- Holds two frame plates of a drone 132 mm apart, beside the battery. Four leg posts of the same length stand between the same plates.
- Datum: the support's axis at the lower plate.
- An M4 screw comes up through the lower plate and reaches 9 mm in; another comes down through the upper plate and reaches 10 mm in.
- The lower screw also holds a bracket for a payload rail. With 80 N on that bracket, its lever pulls the screw with about 370 N.
- Close to the lower plate nothing may reach further than 4.5 mm from the axis, as a battery guide's foot stands there.
- Vibration, -20 to 55 °C, damp air.
- Four per aircraft, 480 a year.

Both screws sit on one axis, so a plain round bar with a thread in each end does the job. Aluminium 6061-T6 bar, 8 mm thick, stays inside the 4.5 mm radius and leaves 2 mm of wall around an M4 thread.

The weakest section is at the threads: 50.3 - 12.6 = 37.7 mm². With 370 N that is 10 MPa, so strength is no concern.

The threads are 13 mm deep. The upper screw goes deeper, 10 mm, and cannot bottom before it clamps.

The length of 132 mm sets the distance between the plates, and all four supports have to agree with one another and with the leg posts. A saw leaves the ends too uneven for that, so they are sawn slightly long, then faced square on a lathe to 132 ±0.05 mm, and each end is drilled and tapped in the same clamping. Tumbling breaks the edges, and anodising protects the outside and the threads, as bare aluminium around stainless screws would corrode in damp air. A coat of 10 µm takes 0.02 mm off the thread's pitch diameter, which a standard M4 screw has to spare.

The part in FreeCAD (millimetres):

```python
"""Standoff."""

import FreeCAD as App
import Part
from FreeCAD import Vector

ARM_Z = 514
PITCH = {3: 0.5, 4: 0.7, 5: 0.8}
BELLY_Z = 352
FLOOR_SPACER = (7, 2, 12)
LOWER_DECK_T = 2
TRAY_T = 3
TRAY_Z = BELLY_Z + FLOOR_SPACER[1]
CLAMP_H = 23
LOWER_DECK_Z = ARM_Z - CLAMP_H - LOWER_DECK_T
POST_Z = TRAY_Z + TRAY_T
POST_L = LOWER_DECK_Z - POST_Z
STANDOFF_D = 8
STANDOFF_THREAD = 13
UP, DOWN = Vector(0, 0, 1), Vector(0, 0, -1)


def tapped(d, depth, point, direction):
    """A blind thread from a point along a direction, with the drilled room below it."""
    thread = Part.makeCylinder(d / 2, depth, point, direction)
    drill = Part.makeCylinder((d - PITCH[d]) / 2, depth + 3 * PITCH[d], point, direction)
    return thread.fuse(drill)


post = Part.makeCylinder(STANDOFF_D / 2, POST_L)
post = post.cut(tapped(4, STANDOFF_THREAD, Vector(0, 0, POST_L), DOWN))
post = post.cut(tapped(4, STANDOFF_THREAD, Vector(0, 0, 0), UP))

result = post.removeSplitter()
Part.show(result)
```
